- What it does: holds a small worm gearmotor against its own torque, carries a position switch, and gives a stop lever something to hit.
- Datum: the lid's top face under the tilt axis; x along the axis, which is 36 mm up.
- Gearmotor: mounting face at x 20, body on the lower-x side. Three M5 threads at (y, z) from the axis: (−20, −6), (20, −6), (0, 24). Output 20 across, flush with the face.
- Switch: M8 × 1, parallel to the axis and 46 mm above it, with a nut on each side.
- Lever: between x 30 and 38; its heels come down at y ±16 and must land 33 mm below the axis.
- The lid has clearance holes for M5 at x 46, y ±18; screws come from below.
- Torque 8 N m, 14 when stalled on a stop, 21 on a bump.
- Inside a housing with 129 mm of headroom and an open 33 mm hole in each side. 100 a year.

One L of 3 mm S235 does all three jobs with a single bend. The upright lies on the gearmotor's face at x 20 and the foot runs out beneath the lever, 58 mm wide. The foot's top is 3 mm above the lid, exactly 33 below the axis, so it serves as the stop itself.

At a stall a heel 16 mm from the axis presses with 14 / 0.016 = 875 N. The foot lies flat on the lid there. A bump's 21 N m enters by the motor's screws, about 320 N each.

A 22 mm hole clears the output, and three 5.5 mm holes take the motor's screws. The upright goes on to 92 mm for the switch's 8.4 mm hole, which leaves 5.8 mm of metal above it. The screws come from below into the assembled housing, so the foot has two 6.4 mm holes for M5 clinch nuts. Zinc plating guards it against damp.

The part in build123d (millimetres):

```python
"""Tilt bracket. Origin under the tilt axis; it holds the gearmotor against its torque and carries the home switch"""

from build123d import *

WALL_T = 3
CLEAR = {3: 3.4, 4: 4.5, 5: 5.5, 6: 6.6, 8: 9, 12: 13}
TILT_Y = 48
TILT_H = 36
TILT_CASE_X, TILT_SCREWS, BRACKET_SCREWS = 20, ((-20, -6), (20, -6), (0, 24)), ((46, 30), (46, 66))
HOME_R = 46
CLINCH = {4: (5.4, 7.9), 5: (6.4, 8.7)}  # self-clinching nuts: hole in the sheet, body


def near(builder, *points):
    return [builder.vertices().sort_by_distance(Vector(*p))[0] for p in points]


def outline(corners):
    """A closed outline through corners (x, y) or (x, y, radius)."""
    turn = sum(a[0] * b[1] - a[1] * b[0] for a, b in zip(corners, corners[1:] + corners[:1]))
    with BuildSketch() as s:
        Polygon(*[c[:2] for c in corners[::1 if turn > 0 else -1]], align=None)
        for radius in sorted({c[2] for c in corners if len(c) > 2}):
            fillet(near(s, *[c[:2] for c in corners if c[2:] == (radius,)]), radius)
    return s.sketch


def bent(line, t, trim=0):
    """The section of sheet t thick that lies to the left of the line; inner radius t. trim shortens both ends, for a weld."""
    p = [Vector(*q) for q in line]
    ways = [(b - a).normalized() for a, b in zip(p, p[1:])]
    p[0], p[-1] = p[0] + ways[0] * trim, p[-1] - ways[-1] * trim
    left = [Vector(-w.Y, w.X) for w in ways]
    one, other = [(p[0].X, p[0].Y)], [tuple(p[0] + left[0] * t)[:2]]
    for q, m, n in zip(p[1:], left, left[1:]):
        outer = m.cross(n).Z > 0
        one.append((q.X, q.Y, 2 * t if outer else t))
        other.append((*tuple(q + (m + n) * (t / (1 + m.dot(n))))[:2], t if outer else 2 * t))
    return outline([*one, (p[-1].X, p[-1].Y), tuple(p[-1] + left[-1] * t)[:2], *other[::-1]])


x = TILT_CASE_X
with BuildPart() as bracket:
    extrude(Plane.XZ * bent([(x, TILT_H + HOME_R + 10), (x, 0), (x + 35, 0)], WALL_T), amount=29, both=True)
    with BuildSketch(Plane.YZ.offset(x)):
        with Locations((0, TILT_H)):
            Circle(11)
            with Locations(*TILT_SCREWS):
                Circle(CLEAR[5] / 2)
            with Locations((0, HOME_R)):
                Circle(4.2)
    extrude(amount=WALL_T, mode=Mode.SUBTRACT)
    with Locations(*[(u, v - TILT_Y, WALL_T) for u, v in BRACKET_SCREWS]):
        Hole(CLINCH[5][0] / 2, WALL_T)

result = bracket.part
```
